Two beams tie the front and rear halves of a spraying drone together, one on each side of its tank. Each sees up to 120 N m of upright bending and half of the tank's 160 N, which rests on top, 40 mm above the floors that carry the beam. The gap between tank and outer wall is 26 mm wide. M5 bolts clamp the beam to those floors at 143 and 197 mm on either side of its middle, 5 mm inboard of its centreline, each inside a 10 mm spacer. Two 9 mm supply leads must run through one beam, protected, and turn inward 248 mm from the middle on a 27 mm radius. A soft liner plugs each end of the beam, 8 mm deep; its 2.5 mm lip covers the end's edge, and the leads pass through its window. Spray and wash water reach everything. The yearly need is 4,000.

A closed box carries the bending and shelters the leads in one piece. I take 25 x 40 x 2 mm in 6063-T6, sawn to length, drilled and painted; it needs no tool of its own.

The plain section has a modulus of 2,584 mm³, so 120 N m gives 46 MPa. At a pair of bolt holes the modulus falls to about 1,940 mm³, and the full moment would give 62 MPa, well below yield.

The upper holes are 10.1 mm and the lower ones 5.2 mm. The spacers drop through the top and stand on the lower wall, so tightening a bolt doesn't crush the box. As the holes lie 5 mm inboard, a lane stays free beside the spacers for the leads.

The beam is 430 mm long. It ends 215 mm from the middle, 6 mm before the leads begin to bend. The liner's lip takes 2.5 mm of that. A bare sawn edge could cut through a lead's insulation and short the battery, so the ends are deburred and the liners go in before any lead is drawn through.

The part in CadQuery (millimetres):

```python
"""Side beam."""

import cadquery as cq

BEAM_X, BEAM_W, BEAM_H, BEAM_WALL, BEAM_HALF = 125.5, 25, 40, 2, 215
BOLT_X = 120.5
BOLT_SLEEVE = 10
LEG_Y = 170
SEAT_BOLTS = (-27, 27)

BEAM_HOLES = [(BOLT_X - BEAM_X, s * LEG_Y + y) for s in (1, -1) for y in SEAT_BOLTS]

beam = (
    cq.Workplane("XZ")
    .rect(BEAM_W, BEAM_H)
    .rect(BEAM_W - 2 * BEAM_WALL, BEAM_H - 2 * BEAM_WALL)
    .extrude(BEAM_HALF, both=True)
    .faces(">Z")
    .workplane(origin=(0, 0, 0))
    .pushPoints(BEAM_HOLES)
    .cboreHole(5.2, BOLT_SLEEVE + 0.1, BEAM_WALL + 1)
)

result = beam
```
